An air drive is bolted face to face onto an acid valve, and something has to bring their axes into line before the four studs are tightened. The valve has a recess 25 mm across and 3.2 mm deep; the drive has a 25 mm bore opposite with a 0.5 mm lead-in. Measured from the joint face, the drive's pinion begins 2.3 mm up that bore. A coupling 18.8 mm across turns through the middle. The studs carry the torque, so the ring only locates. Traces of acid may reach it, and it's fitted by hand. We build 5,000 drives a year, one ring each.

The ring carries no working load but may meet acid, so I choose polypropylene. It is turned from rod: at 5,000 a year that costs no more than a mould would.

The outside is 24.9 mm, which slips into both bores by hand and keeps the axes within 0.1 mm. The bore is 20.5 mm, leaving 0.85 mm round the coupling and a 2.2 mm wall. The height is 4.8 mm: 3.2 mm fills the recess and 1.6 mm stands up into the drive. That gets past the drive's lead-in and still stops 0.7 mm short of the pinion. Chamfers of 0.3 mm on both outer edges help it in.

CAD program (build123d, mm):

```python
"""Centring ring."""

from build123d import *

EDGE = 0.3
RECESS_D = 25
CENTRING_D, CENTRING_BORE, CENTRING_H = RECESS_D - 0.1, 20.5, 4.8


def half_section(points, plane=Plane.XZ):
    """A polygon to revolve: (r, z) about Z, or (x, r) about X on Plane.XY."""
    with BuildSketch(plane) as section:
        Polygon(*points, align=None)
    return section.sketch


bore = CENTRING_BORE
outside = CENTRING_D
height = CENTRING_H
edge = EDGE

inner, r = bore / 2, outside / 2
with BuildPart() as ring:
    revolve(half_section([(inner + edge, 0), (r - edge, 0), (r, edge), (r, height - edge), (r - edge, height), (inner, height), (inner, edge)]), Axis.Z)

result = ring.part
```
